A motor in a robot's wrist sits 290 mm from the axis that it bends. Bridge the gap with one free-running wheel between the motor's pinion and the wheel on the bend axis.

All three centres lie on one line. The pinion has 24 teeth and is 129 mm from your centre; the driven wheel has 56 teeth and is 161 mm away. Both are module 2, 20° pressure angle. Heights count from the wrist's machined cheek: the driven wheel's teeth span 3 to 17 mm.

You turn on a 6204 ball bearing, 20 × 47 × 14 mm, also from 3 to 17 mm. Below it the fixed pin is 26 mm thick. Screw heads under the wheel come up flush with the cheek.

The motor gives 17 N m, and 42.5 for up to a second. Oil lubricated; about 600 rpm at full speed. 1,500 yearly.

The two centre distances leave one answer: 105 teeth of module 2, which makes the wheel 214 mm across. Its teeth are 14 mm wide, from 3 to 17 mm, in line with the driven wheel, and pass 3 mm above the screw heads.

The tooth force is small, 42.5 / 0.024 = 1.8 kN at peak. Both meshes push the wheel the same way, so the bearing sees 3.5 kN. Each tooth is loaded on both flanks in every turn, which is a reason for case-hardened 16MnCr5. The wheel is turned, hobbed and hardened, and its bore is ground.

The bearing is pressed into a 46.988 mm bore, 0.012 mm tight. A lip below, 2 mm thick with a 41 mm opening, stops the outer ring and clears the 26 mm pin. A 58 mm hub backs the lip and ends 1 mm above the cheek. The disc is left solid, which keeps the blank simple at the cost of some weight.

The part in FreeCAD (millimetres):

```python
"""Idler. Its z points away from the wrist's cheek, which lies at z = 164."""

import math
import FreeCAD as App
import Part
from FreeCAD import Vector

LIGHT = 0.012
IDLER = (2, 105, 0.1)  # module, teeth, thinned: what each tooth's thickness gives to the backlash
BEARING_204 = (20, 47, 14)
GEARS_5 = (167, 181)
Z = Vector(0, 0, 1)


def polar(radius, angle, z):
    return Vector(radius * math.cos(math.radians(angle)), radius * math.sin(math.radians(angle)), z)


def stepped(start, *steps, lead=0.5, bore=False):
    """A turned face from (diameter, to) steps, as (radius, z) points with a chamfer on each edge."""
    points, sign = [], -1 if bore else 1
    for k, (across, end) in enumerate(steps):
        low = k == 0 or sign * (across - steps[k - 1][0]) > 2.5 * lead
        high = k == len(steps) - 1 or sign * (across - steps[k + 1][0]) > 2.5 * lead
        r = across / 2
        points += [(r - sign * lead, start), (r, start + lead)] if low else [(r, start)]
        points += [(r, end - lead), (r - sign * lead, end)] if high else [(r, end)]
        start = end
    return points


def section(outside, inside):
    """The half section of a turned piece, to be revolved about z."""
    # on -x, where a gap lies, so that the seam crosses no tooth
    points = [Vector(-r, 0, z) for r, z in outside + inside[::-1]]
    return Part.Face(Part.makePolygon(points + points[:1]))


def teeth(gear, start, end):
    """What the hob takes from a blank: involute gaps of 20 degrees, with a tooth on +x."""
    module, count, thinned = gear
    pitch, pressure = module * count / 2, math.radians(20)
    base, root, tip = pitch * math.cos(pressure), pitch - 1.25 * module, pitch + module + 0.05

    def half(radius):
        angle = math.acos(base / radius)
        return math.degrees((math.pi * module / 2 - thinned) / (2 * pitch) + math.tan(pressure) - pressure - math.tan(angle) + angle)

    radii = [root + share * (tip - root) for share in (0, 0.1, 0.3, 0.65, 1)]
    edges, step = [], 360 / count
    for k in range(count):
        rising = [polar(r, k * step - half(r), start) for r in radii]
        falling = [polar(r, k * step + half(r), start) for r in reversed(radii)]
        following = polar(root, (k + 1) * step - half(root), start)
        edges += [
            Part.Arc(*rising[:3]).toShape(),
            Part.Arc(*rising[2:]).toShape(),
            Part.LineSegment(rising[-1], falling[0]).toShape(),
            Part.Arc(*falling[:3]).toShape(),
            Part.Arc(*falling[2:]).toShape(),
            Part.LineSegment(falling[-1], following).toShape(),
        ]
    toothed = Part.Face(Part.Wire(edges)).extrude(Z * (end - start))
    return Part.makeCylinder(tip + 2, end - start, Vector(0, 0, start)).cut(toothed)


def tip(gear):
    module, count, thinned = gear
    return module * (count + 2)


IDLER_BLANK = (
    stepped(GEARS_5[0] - 2, (58, GEARS_5[0]), (tip(IDLER), GEARS_5[1])),
    stepped(GEARS_5[0] - 2, (41, GEARS_5[0]), (BEARING_204[1] - LIGHT, GEARS_5[1]), bore=True),
)

wheel = section(*IDLER_BLANK).revolve(Vector(0, 0, 0), Z, 360)
wheel = wheel.cut(teeth(IDLER, *GEARS_5))

result = wheel
Part.show(result)
```
